We need the underside of a foam-filled freezer cabinet, 1,500 a year. It goes on last, from below, before the foam is poured, and is bonded in place.

Datum: mid-width, at the cabinet's front sealing face; y runs back.
- The shell is 1,110 mm wide and ends at y = 870. Side walls and back have 20 mm flanges that rest on the floor. The side walls' front flanges also turn in 20 mm.
- A plastic front frame covers y = 0 to 3. Behind it, a leg runs across 21.5 mm above the underside.
- M8 bolts to the base: x ±484, y 345, 375, 765 and 795.
- Pipes: cold, 8 mm at (−260, 780) and 2 mm at (−185, 780); warm, 6 mm at (440, 70) and (440, 460); conduit, 12 mm at (420, 720).
- Cable grommet for a 25 mm hole at (200, 760); M4 earth stud at (330, 720).

About 350 kg rests on base flanges 100 mm wide along both sides. Indoors, with some condensation.

Because it closes the box last, from below, the floor has to be flat wherever a neighbour's flange already lies. Only the front edge is folded: a 20 mm flange goes up behind the plastic frame and stays under the frame's leg at 21.5 mm. It is 1,068 mm long, so it passes between the side walls' front flanges with 1 mm to spare at each end.

The sheet is 1 mm galvanised steel. The load goes straight through it into the base flanges, so it needs no depth of its own, and the zinc covers it against condensation. Laser cutting makes the outline and all the holes in one pass, and one fold finishes it.

Bolt holes are 9 mm for M8. The two cold pipes get 30 mm holes, which keep the 8 mm line 11 mm away from the steel. The warm pipes and the conduit get 16 mm. The grommet has its 25 mm, and the earth stud is pressed into a 4 mm hole.

CAD program (build123d, mm):

```python
"""Floor. The origin is the middle of its underside, 436.5 mm behind the cabinet's front sealing face; y runs back and z up."""

from build123d import *

WIDTH = 1110
DEPTH = 870
SKIN = 1
LAP = 20
FRAME_T = 3
BOLT_PITCH = 30
CONDUIT_OUT = (420, 720)
LOOM, GROMMET_D = (200, 760), 25  # leads leave the cabinet's floor
FOOT_X, FOOT_Y = 484, (360, 780)  # cabinet on base
RETURN_TAIL, CAPILLARY_TAIL, LOOP_IN, LOOP_OUT = (-260, 780), (-185, 780), (440, 70), (440, 460)
FLOOR_EARTH = (330, 720)
Y = Vector(0, 1, 0)
Z = Vector(0, 0, 1)
BOTH = (-1, 1)
CUT = Mode.SUBTRACT


def block(x0, x1, y0, y1, z0, z1, mode=Mode.ADD):
    with Locations(((x0 + x1) / 2, (y0 + y1) / 2, (z0 + z1) / 2)):
        Box(abs(x1 - x0), abs(y1 - y0), abs(z1 - z0), mode=mode)


def rod(d, z0, z1, places=((0, 0),), mode=Mode.ADD):
    with Locations(*places), Locations((0, 0, (z0 + z1) / 2)):
        Cylinder(d / 2, abs(z1 - z0), mode=mode)


def pierce(d, places, reach=4):
    rod(d, -reach, reach, places, CUT)


def bent(points, t, y0, y1, r=None):
    """Sheet bent to a section in x, z: the points follow one face, the metal lies to their left."""
    p = [Vector(*q) for q in points]
    n = [Z.cross(b - a).normalized() for a, b in zip(p, p[1:])]
    q = [c + (a + b) * (t / (1 + a.dot(b))) for c, a, b in zip(p, n[:1] + n, n + n[-1:])]
    with BuildPart() as sheet:
        with BuildSketch(Plane.XZ.offset(-y0)) as section:
            Polygon(*p, *q[::-1], align=None)
            for k in range(1, len(p) - 1):
                outside, inside = (p[k], q[k]) if n[k - 1].cross(n[k]).Z > 0 else (q[k], p[k])
                fillet(section.vertices().sort_by_distance(inside)[0], r or t)
                fillet(section.vertices().sort_by_distance(outside)[0], (r or t) + t)
        extrude(amount=y1 - y0, dir=Y)
    return sheet.part


def pan(w, d, t, walls, lips=(0, 0, 0, 0)):
    """A folded pan. Walls toward +x, +y, -x, -y (negative: folded down); lips turn in (negative: out)."""
    edge = (w / 2, d / 2) * 2
    flat = [e - 2 * t * bool(h) for e, h in zip(edge, walls)]
    with BuildPart() as sheet:
        block(-flat[2], flat[0], -flat[3], flat[1], 0, t)
        for k, (e, wall, lip) in enumerate(zip(edge, walls, lips)):
            if not wall:
                continue
            h, beside = abs(wall), ((k - 1) % 4, (k + 1) % 4)
            a, b = (flat[j] for j in beside)
            ear_a, ear_b = (flat[j] + 0.85 * t * (walls[j] * wall > 0) for j in beside)  # ears close the corners
            lip_a, lip_b = (edge[j] - 2 * h if k % 2 and lips[j] > 0 else flat[j] for j in beside)  # lips stop short for the punch
            with Locations(Rot(0, 0, 90 * k) * (Pos() if wall > 0 else Pos(0, 0, t) * Rot(180, 0, 0))):
                add(bent([(e - 3 * t, 0), (e, 0), (e, 3 * t)], t, -a, b))
                block(e - t, e, -ear_a, ear_b, 2 * t, h - 2 * t * bool(lip))
                if lip:
                    top = h if lip > 0 else h - t
                    add(bent([(e, h - 3 * t), (e, top), (e - lip, top)], t, -lip_a, lip_b))
    return sheet.part


PAIR = [(s * BOLT_PITCH / 2, 0) for s in BOTH]


def clear_laps(w, d, sides):
    """Shortens flanges so that they pass between those of the side walls."""
    for s in BOTH:
        for k in sides:
            block(s * w / 2, s * (w / 2 - LAP - 1), k * d / 2, k * (d / 2 - 2 * SKIN), 0, LAP, CUT)


LID_D, LID_Y = DEPTH - FRAME_T, (DEPTH + FRAME_T) / 2

with BuildPart() as floor:
    add(pan(WIDTH, LID_D, SKIN, (0, 0, 0, LAP)))
    clear_laps(WIDTH, LID_D, [-1])
    pierce(9, [(s * FOOT_X, y + dy - LID_Y) for s in BOTH for y in FOOT_Y for dy, _ in PAIR])
    for d, tails in ((30, (RETURN_TAIL, CAPILLARY_TAIL)), (16, (LOOP_IN, LOOP_OUT, CONDUIT_OUT))):
        pierce(d, [(x, y - LID_Y) for x, y in tails])
    pierce(GROMMET_D, [(LOOM[0], LOOM[1] - LID_Y)])
    pierce(4, [(FLOOR_EARTH[0], FLOOR_EARTH[1] - LID_Y)])

result = floor.part
```
